The thumb of a prosthetic hand is swung by the wearer's other hand and stays put by friction. This part is the axle and clamp in one.

Its head lies in a pocket, 10.4 x 7.2 mm and 1.6 mm deep. From the pocket's floor, in order: 4.4 mm of aluminium with a 7 mm hole, a 1 mm friction washer, the thumb's base with a 7 mm bore from 5.4 to 18.9 mm, another 1 mm washer, and a 2 mm steel pressure washer. Its hole is 7.3 mm with flats 5.5 mm apart. Three nested disc springs with 5.2 mm holes follow, 1.56 mm in all, and an M5 locking nut 6.2 mm high.

The springs press with 975 N, so the thumb slips at 1.9 N m. It swings 80° to and fro many times a day, and that must never work the nut loose. Sweat gets in. 120 a year.

The main risk is the nut creeping as the thumb swings, so neither the stud nor the pressure washer may turn. The head is 10 mm across with two flats 7 mm apart, which lock it in the pocket. Flats 5.2 mm apart at the journal's end key the washer, and they clear the M5 thread.

It is turned from stainless 303 for the sweat, and the flats are milled. The journal is 6.96 mm, a running fit in the thumb's base. It ends 21.1 mm from the head, 0.8 mm short of the pressure washer's far face, so the springs press on the washer and never on the journal.

A short relief behind the thread lets it finish cleanly. Its 3.8 mm core is the weakest section: 975 N / 11.3 mm² = 86 MPa. At 30.5 mm under the head, the stud shows 0.8 mm beyond the nut.

The model, in build123d:

```python
"""Thumb stud."""

from build123d import *

RUN = 0.04
FRICTION_T = 1
RELIEF = 1.1
HUB_FACE = 4.5
SWING_D = 7
SWING_KEY, SWING_HEAD, SWING_THREAD, SWING_LENGTH, SWING_PRESSURE_T = 5.2, (10, 1.5, 7), (5, 0.8), 30.5, 2
SWING_POCKET = (10.4, 7.2, 1.6)
BASE_TO = 25
MIN = (Align.CENTER, Align.CENTER, Align.MIN)
MAX = (Align.CENTER, Align.CENTER, Align.MAX)


def turned(points):
    """Half a section about Z, from points (radius, z)."""
    with BuildSketch(Plane.XZ) as half:
        with BuildLine():
            Polyline(*points, close=True)
        make_face()
    return half.sketch


def stud_outline(head, journal, journal_l, thread, length):
    """A headed stud: the journal starts at z = 0, and a relief parts it from the thread."""
    (across, high, _), (d, pitch), r = head, thread, max(journal - RUN, thread[0]) / 2
    root = d / 2 - 0.75 * pitch
    end = [(r, journal_l - 0.2), (r - 0.2, journal_l)] if journal > d else [(r, journal_l)]
    return [(across / 2, -high), (across / 2, 0), (r, 0), *end, (root, journal_l), (root, journal_l + RELIEF),
            (d / 2, journal_l + RELIEF), (d / 2, length - 0.75 * pitch), (root, length)]


SWING_HEAD_X = HUB_FACE + SWING_POCKET[2]
SWING_KEY_FROM = BASE_TO + FRICTION_T - SWING_HEAD_X - 0.5
SWING_STUD = stud_outline(SWING_HEAD, SWING_D, SWING_KEY_FROM + SWING_PRESSURE_T - 0.3, SWING_THREAD, SWING_LENGTH)


def stud_flats(head, key, key_from, length):
    with BuildPart() as waste:
        for flats, z, align in ((head[2], 0, MAX), (key, key_from, MIN)):
            with Locations(*[(0, side * (flats / 2 + 2), z) for side in (-1, 1)]):
                Box(head[0], 4, length, align=align)
    return waste.part


with BuildPart() as stud:
    revolve(turned([(0, SWING_STUD[0][1]), *SWING_STUD, (0, SWING_STUD[-1][1])]), Axis.Z)
    add(stud_flats(SWING_HEAD, SWING_KEY, SWING_KEY_FROM, SWING_LENGTH), mode=Mode.SUBTRACT)

result = stud.part
```
